Design the skin forming the front, top and upper back of a benchtop instrument case. Datum: mid-width, mid-depth, bench level; x right, y rear, mm.

- Steel side walls, 280 over their outer faces, close its ends for good.
- Deck top at z = 86, carrying 2 kg of mechanism from y = −21 to 104. M4 screws pass at (−120, 11.5 and 71.5), (72 and 118, −15.5 and 98.5) and (92, −1.5 and 73.5). A belt drive needs 13.8 × 50 at (90.4, 41.5); an 11.5 spring, with a 12 seat at its lower end, passes at (107, 41.5).
- A 192 × 41 keypad on a front step, centred at (0, −68.6, 33.6), tilted 2° to the user. From its centre, a 62.5 × 12.4 display shows at (−54.6, 8.2) and a 20.3 × 2.5 plug passes at (12, 17).
- Base tray: floor from y = −91.2, underside z = 6; rear panel face y = 113.8, top z = 76, M3 threads at x = ±100, z = 66.

Liquids get spilt on it. 400 a year.

One strip of 1.2 mm DC01 makes the whole skin, so no seam faces the user or crosses the deck where liquid lands. It is laser cut with all its openings, the nose is rolled to 10 mm inside radius, and three folds form the step and the rear edge. At 400 a year this needs no press tool.

The riser stands at y = −28, 7 mm in front of the mechanism's foot. Under the nose the sheet returns 23 mm and stops 0.8 mm short of the tray's floor. At the back it runs down to z = 58, outside the tray's panel and 18 mm past its top edge, so a spill off the deck runs down the outside. The lip's holes are 3.8 mm for M3 screws, which takes up folding errors.

Deck holes are 4.5 mm, and 14 mm round the spring. The display opening is 63.5 × 13 mm, and the plug gets a 24 × 3.4 mm slot. Powder coating follows once the side walls are welded in.

The part in FreeCAD (millimetres):

```python
"""Shell."""

import math
import FreeCAD as App
import Part
from FreeCAD import Vector

WIDTH, NOSE_Y, REAR_Y = 280, -115, 115
SHEET = 1.2
FOOT_H, DECK_Z = 6, 86
RISER_Y, STEP_Z, PANEL_SLOPE = -28, 35, 2
NOSE_R, EDGE_R = 10, 6  # inside radii
NOSE_TOP = STEP_Z - (RISER_Y - NOSE_Y) * math.tan(math.radians(PANEL_SLOPE))
RETURN_Y, LIP_Z = -92, 58  # the shell's two ends
FLOOR_Z = FOOT_H + SHEET
WALL_Y = REAR_Y - SHEET
LIP_SCREWS, LIP_HOLE = [(side * 100, 66) for side in (-1, 1)], 3.8  # x, z
CLEAR = {2.5: 2.9, 3: 3.4, 4: 4.5}
KEYPAD_Y = -68.6
KEY_ROW = 8.2
DISPLAY_X = -54.6
SHELL_WINDOW = (63.5, 13)
TAIL_AT, TAIL_SLOT = (12, 17), (24, 3.4)  # the tail's plug passes through
PANEL = App.Placement(Vector(0, KEYPAD_Y, NOSE_TOP + (KEYPAD_Y - NOSE_Y) * math.tan(math.radians(PANEL_SLOPE))),
                      App.Rotation(Vector(1, 0, 0), PANEL_SLOPE))
AXIS_Y = 41.5
END_X = -114.5
END_FIX_Y = 30
END_FIX_X = -5.5
HOLDER_X = 65
CLAMP_X = 42
RING_PROUD = 1
RING_L = 5.5
BEARING_W = 6
BEARING_X = RING_L - RING_PROUD
BEARING_END = BEARING_X + 2 * BEARING_W
ROOM_X, ROOM_R = (BEARING_END + 2, 32.3), 4.2
PULLEY_ROOM, BELT_ROOM = (30, 14.5), (50, 4)  # width, top
HOLDER_SET_X = 7
HOLDER_FIX = [(x, side * 57) for x in (HOLDER_SET_X, 53) for side in (-1, 1)]
HANGER_FIX = [(27, y) for y in (-43, 32)]
POST_WAY = 14


def outline(corners):
    """A face through corners (u, v) or (u, v, radius)."""
    points = [Vector(c[0], c[1], 0) for c in corners]
    turns = []  # start, middle and end of each corner
    for i, corner in enumerate(corners):
        p = points[i]
        if len(corner) == 2:
            turns.append((p, None, p))
            continue
        r = corner[2]
        back = (points[i - 1] - p).normalize()
        ahead = (points[(i + 1) % len(points)] - p).normalize()
        half = back.getAngle(ahead) / 2
        reach = r / math.tan(half)
        middle = p + (back + ahead).normalize() * (r / math.sin(half) - r)
        turns.append((p + back * reach, middle, p + ahead * reach))
    edges = []
    for i, (start, middle, end) in enumerate(turns):
        edges.append(Part.LineSegment(turns[i - 1][2], start).toShape())
        if middle is not None:
            edges.append(Part.Arc(start, middle, end).toShape())
    return Part.Face(Part.Wire(edges))


def rounded_rectangle(x, y, length, width, r):
    """A face centred on (x, y)."""
    u, v = length / 2, width / 2
    return outline([(x - u, y - v, r), (x + u, y - v, r), (x + u, y + v, r), (x - u, y + v, r)])


def slot(x, y, length, width):
    """A round-ended face centred on (x, y), of the given overall length."""
    r = width / 2
    u = length / 2 - r
    a, b = Vector(x - u, y - r, 0), Vector(x + u, y - r, 0)
    c, d = Vector(x + u, y + r, 0), Vector(x - u, y + r, 0)
    return Part.Face(Part.Wire([
        Part.LineSegment(a, b).toShape(),
        Part.Arc(b, Vector(x + u + r, y, 0), c).toShape(),
        Part.LineSegment(c, d).toShape(),
        Part.Arc(d, Vector(x - u - r, y, 0), a).toShape(),
    ]))


def through(face):
    """A cutter through the sheet, 2 * SHEET to each side of the face."""
    return face.translated(Vector(0, 0, -2 * SHEET)).extrude(Vector(0, 0, 4 * SHEET))


def shell_line(inset):
    """The case's side view, inset from its outer skin, from under the nose round to the rear lip."""
    drop = inset / math.cos(math.radians(PANEL_SLOPE))
    rise = inset * math.tan(math.radians(PANEL_SLOPE))
    return [(NOSE_Y + inset, FOOT_H + inset, NOSE_R + SHEET - inset), (NOSE_Y + inset, NOSE_TOP - drop + rise, NOSE_R + SHEET - inset),
            (RISER_Y + inset, STEP_Z - drop + rise, EDGE_R + inset), (RISER_Y + inset, DECK_Z - inset, EDGE_R + SHEET - inset),
            (REAR_Y - inset, DECK_Z - inset, EDGE_R + SHEET - inset)]


DECK_HOLES = ([(END_X + END_FIX_X, AXIS_Y + side * END_FIX_Y) for side in (-1, 1)]
              + [(HOLDER_X + x, AXIS_Y + y) for x, y in HOLDER_FIX + HANGER_FIX])


def deck_cuts():  # under the mechanism; mains parts lie below the deck's left end, where only the two screws at x = -120 pass, on sealing washers
    base_z = DECK_Z - 2 * SHEET
    cuts = [Part.makeCylinder(CLEAR[4] / 2, 4 * SHEET, Vector(x, y, base_z)) for x, y in DECK_HOLES]
    cuts.append(Part.makeCylinder(POST_WAY / 2, 4 * SHEET, Vector(HOLDER_X + CLAMP_X, AXIS_Y, base_z)))
    # belt and pulley are reached from inside the case
    cuts.append(through(holder_room()).translated(Vector(HOLDER_X, AXIS_Y, DECK_Z)))
    return cuts


def panel_cuts():  # under the overlay
    faces = [rounded_rectangle(DISPLAY_X, KEY_ROW, *SHELL_WINDOW, 1), slot(*TAIL_AT, *TAIL_SLOT)]
    return [through(face).transformed(PANEL.toMatrix()) for face in faces]


def holder_room():  # for the pulley, and for the slanting belt and the fingers that hold the pulley; it runs on up into the mechanism, and its top isn't used here
    width = max(PULLEY_ROOM[0], BELT_ROOM[0])
    return rounded_rectangle(sum(ROOM_X) / 2, 0, ROOM_X[1] - ROOM_X[0], width, ROOM_R)


section = [(RETURN_Y, FOOT_H), *shell_line(0), (REAR_Y, LIP_Z), (WALL_Y, LIP_Z), *reversed(shell_line(SHEET)), (RETURN_Y, FLOOR_Z)]
profile = outline(section)
profile.Placement = App.Placement(Vector(-WIDTH / 2, 0, 0), App.Rotation(Vector(1, 1, 1), 120))  # x, y to y, z
shell = profile.extrude(Vector(WIDTH, 0, 0))

lip_cuts = [Part.makeCylinder(LIP_HOLE / 2, 3 * SHEET, Vector(x, WALL_Y - SHEET, z), Vector(0, 1, 0))
            for x, z in LIP_SCREWS]
shell = shell.cut(deck_cuts() + panel_cuts() + lip_cuts)

result = shell
Part.show(result)
```
